An open base is needed for the load end of a three-pole, 600 V circuit breaker, to carry its trip units and terminals and insulate them from each other and the panel, at 40 °C and through 25 kA faults. Measured from the middle of the panel screws toward the load end, and up from the panel, it joins the supply-side base at 19.5 mm, takes two M4 screws at 56 mm, 30 mm apart, and meets covers at 43 mm height, where a 5 mm trip bar turns at 28.5 mm. At 30 mm pitch stand three trip units, 22.7 mm wide and seated at 16.5 mm height, their plungers stopping at 6 mm, and lugs 17.6 mm wide, centred at 64 mm with undersides at 13.5 mm; all enter from above except 22.8 mm wide wire shields at the end, and 100,000 bases are made a year.

The walls stand between phases at 600 V, beside parts that a fault heats. I use BMC, a thermoset that insulates and doesn't melt, pressed hot.

Nearly everything enters from above, so the mould opens that way, with 0.6° draft. One slide forms the three shield windows in the end. It also forms pockets under the lugs, where the floor would otherwise be about 12 mm solid.

Chambers 24 mm wide at the rim clear the trip units. In a case 90 mm wide they leave 6 mm between poles and 3 mm outside; the floor is also 3 mm. Pads at 16.5 mm carry the trip units, and a peg at 6 mm stops each plunger. The trip bar lies in half-round grooves in the rim, so it drops in.

Two dovetails, 3 mm proud, slide down into the supply-side base and keep the halves from parting lengthwise. The lug pockets fit closely, so a lug can't turn while its screw is tightened.

CAD program (build123d, mm):

```python
"""Trip base. y = 0 is the middle of the panel screws and the load end lies toward -y; z is the height above the panel."""

from math import radians, tan
from build123d import *

CUT = Mode.SUBTRACT
DRAFT = 0.6
WALL = 2
PLAY = 0.2
SLOPE = tan(radians(DRAFT))
WIDTH, END, PITCH = 90, 82, 30
POLES, WALLS, SIDES = (-PITCH, 0, PITCH), (-PITCH / 2, PITCH / 2), (-WIDTH / 2, WIDTH / 2)
SEAM = 43
BASE_SPLIT = -19.5
STEP_Y = 56
SOLE_Y = 50
MOUNT_D = 4.5
SPIGOT_D, SPIGOT_Z = 7.8, 38  # sleeves that carry the fixing screws across the seam
GROOVE_W, GROOVE_D, END_SCREW_Y = 2, 3.4, 77  # keyhole grooves for phase barriers
PILOT = 2.5
CLEAR = 3.2
TRIP_SCREWS, TIE_SCREWS = [(x, -37) for x in WALLS], [(x, -21) for x in (-19.3, 19.3)]  # trip cover and main cover to the trip base
FLOOR = 3
ROOM_W = 24
THICK_X = 24
TRIP_LAPS, LAP_Z = ((42, 43.5, -47.8, -25.8), (14.2, 15.8, -50.2, -41.2), (42, 43.5, -71.5, -54)), 39.2
PAD_Z = 19.5
STRAP_W = 12
STRAP_T = 3
LUG_Y = 64
LUG_W = 17.6
LUG_Z = (13.5, 41.5)
STRAP_WELL = 6.6
STRAP_SCREW_Y = 51.3
BULKHEAD = (52.2, 53.7)
SHIELD_W, SHIELD_L, TAB_W, TAB_Z, SILL, BRIDGE_Z = 22.8, 8.5, 9, 6.5, 13.2, 45.3
DUCT, DUCT_X, DUCT_Z = (5, 8.4), 9, 7.5
BAFFLE_Y = 47
BAR = (-28.5, SEAM)
BAR_D = 5
MAGNET = (-4.8, -35.6)
FOOT_SCREW = (7, -35.3)
CORE_D = 6.8
PLUNGER_Z = 6
SEAT_Z = PAD_Z - STRAP_T


def drafted(sketch, zs, mode=Mode.ADD, plane=Plane.XY, edge=0):
    """Extrudes a sketch from level zs[0] to zs[1], narrowing by the draft; edge rounds the far rim."""
    solids = []
    for face in sketch.faces():
        solid = Solid.extrude(face, (0, 0, abs(zs[1] - zs[0])))
        solid = solid.draft(solid.faces().sort_by(Axis.Z)[1:-1], Plane.XY, DRAFT)
        if edge:
            solid = solid.fillet(edge, solid.edges().group_by(Axis.Z)[-1])
        solids.append(plane.offset(zs[0]) * (solid if zs[1] > zs[0] else solid.mirror(Plane.XY)))
    add(solids, mode=mode)


def block(width, ys, zs, xs=(0,), mode=Mode.ADD, r=0, **more):
    """Drafted blocks or pockets, centred on each of xs."""
    with BuildSketch() as plan:
        with Locations([(x, sum(ys) / 2) for x in xs]):
            Rectangle(width, abs(ys[1] - ys[0]))
        if r:
            fillet(plan.vertices(), r)
    drafted(plan.sketch, zs, mode, **more)


def peg(d, places, zs, mode=Mode.ADD, **more):
    """Drafted bosses or wells."""
    with BuildSketch() as plan:
        with Locations(places):
            Circle(d / 2)
    drafted(plan.sketch, zs, mode, **more)


def rod(d, places, zs, mode=Mode.ADD, plane=Plane.XY):
    """Plain cylinders or holes."""
    with BuildSketch(plane.offset(zs[0])) as plan:
        with Locations(places):
            Circle(d / 2)
    extrude(plan.sketch, zs[1] - zs[0], mode=mode)


def outline(*corners, mirrored=False, mode=Mode.ADD):
    """A polygon of (u, v) or (u, v, radius) corners; mirrored adds its other half."""
    if mirrored:
        corners += tuple((-u, *rest) for u, *rest in reversed(corners) if u)
    face = Face(Wire.make_polygon([c[:2] for c in corners]))
    for u, v, *r in corners:
        if r:
            face = face.fillet_2d(r[0], [face.vertices().sort_by_distance((u, v))[0]])
    add(face if face.normal_at().Z > 0 else -face, mode=mode)


def case(ys, zs, edge=0):
    """A slab of the case, grooved for phase barriers at its terminal end, ys[1]."""
    e = ys[1] / END
    block(WIDTH, ys, zs, edge=edge)
    wider = 2 * SLOPE * abs(zs[1] - zs[0])
    block(GROOVE_W + wider, (e * END_SCREW_Y, e * (END + 1)), zs[::-1], WALLS + SIDES, CUT)
    peg(GROOVE_D + wider, [(x, e * END_SCREW_Y) for x in WALLS + SIDES], zs[::-1], CUT)


def shield_outline(gap=0):
    half, tab, low = SHIELD_W / 2 + gap, TAB_W / 2 + gap, SILL + PLAY - gap
    outline((tab, TAB_Z - gap, 0.5), (tab, low, 0.5), (half, low, 0.5), (half, SEAM + PLAY, 2 + gap), mirrored=True)


def end_openings(e):
    """Shield windows and ducts in the end e; at the load end, e = -1, the ducts are blind pockets under the lugs."""
    with BuildPart() as cores:
        with BuildSketch() as windows:
            with Locations([(x, 0) for x in POLES]):
                shield_outline(PLAY)
        drafted(windows.sketch, (-e * END, -e * (END - SHIELD_L)), plane=Plane.XZ)
        block(DUCT[0], (DUCT_Z - DUCT[1] / 2, DUCT_Z + DUCT[1] / 2), (-e * END, -e * (BAFFLE_Y + WALL if e > 0 else LUG_Y)),
              [x + s * DUCT_X for x in POLES for s in (-1, 1)], r=0.6, plane=Plane.XZ)
    return cores.part


def terminal_base(e):
    """Lug pockets, strap seats, shield windows and fixing holes in the end e of a base."""
    mounts = [(x, e * STEP_Y) for x in WALLS]
    block(WIDTH - 5, (e * (END - SHIELD_L), e * END), (SEAM, BRIDGE_Z))
    block(GROOVE_W + 0.1, (e * END_SCREW_Y, e * (END + 1)), (BRIDGE_Z, SEAM), WALLS, CUT)
    peg(GROOVE_D + 0.1, [(x, e * END_SCREW_Y) for x in WALLS], (BRIDGE_Z, SEAM), CUT)
    block(WIDTH + 2, (e * SOLE_Y, e * (END + 1)), (0, 1), mode=CUT)
    peg(7.5, mounts, (1, 0))
    block(8, (e * 62.5, e * 76.5), (1, 0), POLES, r=1)
    block(LUG_W + 0.9, (e * BULKHEAD[1], e * (END - SHIELD_L + 0.4)), (BRIDGE_Z, LUG_Z[0]), POLES, CUT)
    block(STRAP_W + 0.8, (e * (STRAP_SCREW_Y - 3.5), e * STEP_Y), (SEAM, SEAT_Z), POLES, CUT)
    block(STRAP_W, (e * (STRAP_SCREW_Y - 3), e * STEP_Y), (FLOOR, SEAT_Z), POLES)
    peg(PILOT + 0.1, [(x, e * STRAP_SCREW_Y) for x in POLES], (SEAT_Z, 5.5), CUT)
    peg(STRAP_WELL, [(x, e * LUG_Y) for x in POLES], (LUG_Z[0], LUG_Z[0] - 2.2), CUT)
    add(end_openings(e), mode=CUT)
    rod(CLEAR, [(x, e * END_SCREW_Y) for x in POLES], (SEAM, BRIDGE_Z), CUT)
    peg(MOUNT_D + 2 * SLOPE * SEAM, mounts, (SEAM, 0), CUT)
    peg(SPIGOT_D + 2 * PLAY, mounts, (SEAM, SPIGOT_Z - 0.3), CUT)
    block(2, (e * 61, e * 71), (SEAM, SEAM - 3), WALLS, CUT)


def dovetails(gap, mode):
    with BuildSketch() as plan:
        with Locations([(x, BASE_SPLIT) for x, y in TIE_SCREWS]):
            outline((1.8 + gap, -1), (3.3 + gap, 3 + gap, 0.6), mirrored=True)
    drafted(plan.sketch, (SEAM, 15), mode)


def laps(runs, gap=0, mode=Mode.ADD):
    """Lips of a cover, or their rebates in a base."""
    for x0, x1, y0, y1 in runs:
        block(x1 - x0 + 2 * gap, (y0 - gap, y1 + gap), (SEAM, LAP_Z - gap), (-(x0 + x1) / 2, (x0 + x1) / 2), mode)


with BuildPart() as part:
    case((BASE_SPLIT, -END), (SEAM, 0))
    # Chambers, windows for the braids, plunger stops and pads for the magnet frames
    block(ROOM_W, (-49.2, BASE_SPLIT - 3), (SEAM, FLOOR), POLES, CUT, r=1)
    block(16, (BASE_SPLIT - 5, BASE_SPLIT + 2), (SEAM, 17), (-THICK_X - 8, THICK_X + 8), CUT)
    block(21, (BASE_SPLIT - 5, BASE_SPLIT + 2), (SEAM, 17), mode=CUT)
    block(7, (BASE_SPLIT - 5.2, BASE_SPLIT - 1), (FLOOR, SEAM), [x for x, y in TIE_SCREWS], r=1.5)
    peg(CORE_D, [(x + MAGNET[0], MAGNET[1]) for x in POLES], (FLOOR, PLUNGER_Z))
    block(10, (FOOT_SCREW[1] - 4.5, FOOT_SCREW[1] + 5.5), (FLOOR, SEAT_Z), [x + FOOT_SCREW[0] + 0.6 for x in POLES])
    peg(PILOT + 0.1, [(x + FOOT_SCREW[0], FOOT_SCREW[1]) for x in POLES], (SEAT_Z, SEAT_Z - 8.5), CUT)
    rod(BAR_D + PLAY, [BAR], (-PITCH, PITCH), CUT, Plane.YZ)
    laps(TRIP_LAPS, PLAY, CUT)
    dovetails(0, Mode.ADD)
    rod(PILOT, TRIP_SCREWS + TIE_SCREWS, (SEAM, SEAM - 8), CUT)
    terminal_base(-1)

result = part.part
```
